Front and rear of a warehouse robot each need a closing panel with the controls in it; 600 a year. The datum is the robot's centre at floor level, x towards the end.
- A steel band stands outside the panel's foot. Its inner face is 532.2 mm out at the middle, bowed at R1,490 and turning into R175 corners. It has M4 threads at height 72, where the face's normal is at ±8° and ±40°.
- The roof's lip ends at height 224, and the side covers at x 419.
- A screen (rear) or camera (front) goes at height 155: body 130 × 74, bezel 160 × 100, M3 threads on 146 × 88.
- At height 136 there is a 22 mm stop button at y −215, and two 22 mm controls at y 215 and 250. The one at 215 is a key switch at the rear, with a lug against turning: it is on top, 3 mm wide, and reaches 12.7 mm from the switch's middle. They stand up to 42 mm tall.
- Nothing may reach beyond x 550.
- Light strips are stuck on at height 208, with two leads.

The panel is a large, thin, curved skin, and 600 a year is too few for an injection mould of this size. It is vacuum-formed from 3 mm black ABS over a male tool. Both ends have the same hole pattern, so one tool and one trimming program serve both.

The outside follows the band with 0.2 mm of play. The panel runs from height 55 to 229, so its top goes 5 mm up behind the roof's lip, and its sides reach back to x 412, behind the side covers.

Buttons and screen need flat seats, which a bowed face can't give. Three recesses provide them. The button seats are at x 501, so a 42 mm key ends at 543. On the bowed face it would pass 550. The screen's seat is at x 523. The flanks slope at 35°, so that the sheet draws in without tearing and comes off the tool. Where they meet the seats, the sheet thins most, and in a sharp corner it might crack. These corners are therefore rounded to 1.5 mm outside and 4.5 mm on the tool's side. That takes only 0.8 mm off each edge of a seat. Holes of 22.3 mm, a notch for the lug, the screen's window and the two 8 mm lead holes are cut afterwards.

CAD program (build123d, mm):

```python
"""End panel."""

import math
from build123d import *

T_STRAP = 4.76
CLEAR = {3: 3.4, 4: 4.5, 5: 5.5, 6: 6.6, 8: 9, 10: 11, 12: 13.5, 16: 17.5}
X, Y, Z = Vector(1, 0, 0), Vector(0, 1, 0), Vector(0, 0, 1)
SIDES = (-1, 1)  # right, left
HALF_L, HALF_W, CORNER_R, BOW_R = 542, 395, 185, 1500
CORNER_Y = HALF_W - CORNER_R
BOW_END = math.degrees(math.asin(CORNER_Y / (BOW_R - CORNER_R)))
CORNER_X = HALF_L - BOW_R + (BOW_R - CORNER_R) * math.cos(math.radians(BOW_END))
SHELL = 3
SHELL_BOTTOM = 55
STRIP_T = 2
STRIP_Z = (54, 90)
STRIP_MID = sum(STRIP_Z) / 2
BAND_IN = SHELL + STRIP_T
BAND_BACK, PANEL_PLAY = BAND_IN + T_STRAP, 0.2  # room for the forming tolerance
PANEL_IN, PANEL_X, PANEL_TOP, PANEL_SCREWS = BAND_BACK + PANEL_PLAY, 412, 229, (-40, -8, 8, 40)
RECESS_DRAFT, RECESS_R = 35, 4.5
SCREEN_X = 523
SCREEN_Z = 155
SCREEN_RECESS = (196, 108)
SCREEN_BODY = (130, 74, 15)
SCREEN_HOLES = (146, 88)
STOP_X, STOP_Y, STOP_Z, STOP_RECESS, STOP_HOLE = 501, -215, 136, (104, 50), 22.3  # IEC 60947-5-1 panel hole
CONTROLS_Y, KEY_NOTCH = (215, 250), (3.2, 12.2)  # in the recess opposite the stop button; the notch for the key switch's lug: its width, and how far its round end's centre lies from the hole's
LIGHT_Z = 208
LIGHT_LEAD = 8
LEAD_HOLE = 8


def polar(r, angle, centre=(0, 0)):
    return centre[0] + r * math.cos(math.radians(angle)), centre[1] + r * math.sin(math.radians(angle))


def corners_of(w, h, centre=(0, 0)):
    return [(centre[0] + i * w / 2, centre[1] + j * h / 2) for i in (-1, 1) for j in (-1, 1)]


def at(x, y, z, up=Z, along=X):
    return Location(Plane((x, y, z), x_dir=along, z_dir=up))


def outline(inset=0, z=0, half_l=HALF_L, half_w=HALF_W, corner=CORNER_R):
    """The robot's plan, moved in by the inset: straight sides, bowed ends, round corners."""
    bow, cy = (half_l - BOW_R, 0), half_w - corner
    turn = math.degrees(math.asin(cy / (BOW_R - corner)))
    centre = polar(BOW_R - corner, turn, bow)
    a, m, b = (polar(corner - inset, angle, centre) for angle in (turn, 45, 90))
    with BuildSketch(Plane.XY.offset(z)) as plan:
        with BuildLine():
            for s in (1, -1):
                ThreePointArc((s * a[0], -a[1]), (s * (half_l - inset), 0), (s * a[0], a[1]))
                Line((-b[0], s * b[1]), (b[0], s * b[1]))
                for t in (1, -1):
                    ThreePointArc(*[(s * x, t * y) for x, y in (a, m, b)])
        make_face()
    return plan.sketch


def rim_point(angle, inset):
    """The point of the front outline whose normal has that angle."""
    if abs(angle) <= BOW_END:
        return polar(BOW_R - inset, angle, (HALF_L - BOW_R, 0))
    return polar(CORNER_R - inset, angle, (CORNER_X, math.copysign(CORNER_Y, angle)))


def on_rim(angle, inset, z, outward=1):
    return at(*rim_point(angle, inset), z, Vector(*polar(outward, angle)), Z)


def panel_form(wall, z0, z1):
    """The end panel as one solid, or the room behind it, with flat recesses for the screen and for the buttons on each side of it."""
    lean, side = math.tan(math.radians(RECESS_DRAFT)), wall * math.tan(math.radians(45 - RECESS_DRAFT / 2))
    with BuildPart() as form:
        extrude(outline(PANEL_IN + wall, z0), z1 - z0)
        for x, y, z, (w, h) in ((SCREEN_X, 0, SCREEN_Z, SCREEN_RECESS), *((STOP_X, s * STOP_Y, STOP_Z, STOP_RECESS) for s in SIDES)):
            for out in (0, 30):
                grow = side + out * lean
                with BuildSketch(Plane((x - wall + out, y, z), x_dir=Y, z_dir=X)):
                    RectangleRounded(w + 2 * grow, h + 2 * grow, 8 + grow)
            loft(mode=Mode.SUBTRACT)
            fillet([e for e in form.edges(Select.NEW) if e.center().X > x - wall + 1], RECESS_R - wall)
            fillet(form.faces().sort_by_distance((x - wall, y, z))[0].edges(), RECESS_R - SHELL + wall)  # round the seat, where the sheet thins most
    return form.part


with BuildPart() as panel:
    add(panel_form(0, SHELL_BOTTOM, PANEL_TOP))
    add(panel_form(SHELL, SHELL_BOTTOM - 1, PANEL_TOP + 1), mode=Mode.SUBTRACT)
    split(bisect_by=Plane.YZ.offset(PANEL_X))
    with BuildSketch(Plane((SCREEN_X, 0, SCREEN_Z), x_dir=Y, z_dir=X)):
        RectangleRounded(SCREEN_BODY[0] + 2, SCREEN_BODY[1] + 2, 4)
        with Locations(*corners_of(*SCREEN_HOLES)):
            Circle(CLEAR[3] / 2)
    extrude(amount=2 * SHELL, both=True, mode=Mode.SUBTRACT)
    with BuildSketch(Plane((STOP_X, CONTROLS_Y[0], STOP_Z), x_dir=Y, z_dir=X)):
        SlotCenterPoint((0, KEY_NOTCH[1] / 2), (0, KEY_NOTCH[1]), KEY_NOTCH[0])
    extrude(amount=2 * SHELL, both=True, mode=Mode.SUBTRACT)
    with Locations(*[at(STOP_X, y, STOP_Z, X, Y) for y in (STOP_Y, *CONTROLS_Y)]):
        Hole(STOP_HOLE / 2, 2 * SHELL)
    with Locations(*[on_rim(a, PANEL_IN, STRIP_MID) for a in PANEL_SCREWS]):
        Hole(CLEAR[4] / 2, 2 * SHELL)
    with Locations(*[on_rim(s * LIGHT_LEAD, PANEL_IN, LIGHT_Z) for s in SIDES]):
        Hole(LEAD_HOLE / 2, 2 * SHELL)

result = panel.part
```
